A 10 mm zirconia piston makes 5 mm strokes, 153 a minute, and must be sealed against up to 5 MPa of salty buffer, 1 M sodium hydroxide or 20% ethanol at 4 to 35 °C. The room for the seal is a 16 mm bore, 4 mm long from its low-pressure end: there it rests on a flat plastic nose with a 10.3 mm hole for the piston, and at the pressure end is a shoulder with an 11.5 mm hole. A U-section titanium spring, 13 mm in mean diameter, 1.5 mm wide as fitted (1.9 mm free) and 2 mm high, has to press it on both surfaces when there is no pressure; 2,400 seals are needed a year.

With no pressure the spring must do the sealing, and at 5 MPa the liquid should help, so I make a U-cup that opens towards the pressure. HDPE, here of ultra-high molecular weight, withstands all three liquids, is soft enough to follow the piston, and can be turned from rod with both lips in one chucking.

The groove for the spring is 1.5 mm wide and 2.2 mm deep. It leaves lips 0.78 mm thick at their tips, which bend easily. Free, the tips measure 9.94 mm inside and 16.06 mm outside, so they touch piston and bore before the spring adds its force. The heel is 10.1 and 15.94 mm and rubs on neither.

Pressure pushes the seal onto the nose with (201 - 78.5) x 5 = 613 N. The solid heel, 1.5 mm thick, has to bridge only the 0.15 mm gap beside the piston. At 3.7 mm long the seal has 0.3 mm of end play, through which liquid reaches the groove.

CAD program (build123d, mm):

```python
"""Piston seal. A U-cup; the spring in its groove, and the pressure, spread its lips on the piston and the bore.
z = 0 is the mouth of the 16 mm bore, and the pressure is toward +z. The nose fills the first 2.5, so the seal's room runs from z = 2.5 to 6.5."""

from build123d import *

PISTON = 10
SEAL, BACKING, SEAL_END, LIP_PRESS, SEAL_GROOVE = (16, 6.5), 2.5, 6.2, 0.06, (13, 1.5, 2.2)  # the seal's seat, and the nose that backs it; its spring's circle, width and depth
CUT = Mode.SUBTRACT
SEAL_BODY = [(SEAL[0] - 0.06, BACKING), (SEAL[0] - 0.06, 4.5), (SEAL[0] + LIP_PRESS, SEAL_END)]
SEAL_BORE = [(PISTON + 0.1, BACKING), (PISTON + 0.1, 4.5), (PISTON - LIP_PRESS, SEAL_END)]


def turned(steps, mode=Mode.ADD):
    """Revolves (diameter, z) steps about z at each current location."""
    points = [(0, 0, steps[0][1]), *[(d / 2, 0, z) for d, z in steps if d], (0, 0, steps[-1][1])]
    add(Solid.revolve(Face(Wire.make_polygon(points)), 360, Axis.Z), mode=mode)


def round_part(outside, bore=None):
    with BuildPart() as part:
        turned(outside)
        if bore:
            turned(bore, CUT)
    return part.part


def ring(bore, outside, z0, z1):
    return round_part([(outside, z0), (outside, z1)], [(bore, z0), (bore, z1)])


circle, w, depth = SEAL_GROOVE
with BuildPart() as seal:
    turned(SEAL_BODY)
    turned(SEAL_BORE, CUT)
    add(ring(circle - w, circle + w, SEAL_END - depth, SEAL_END), mode=CUT)

result = seal.part
```
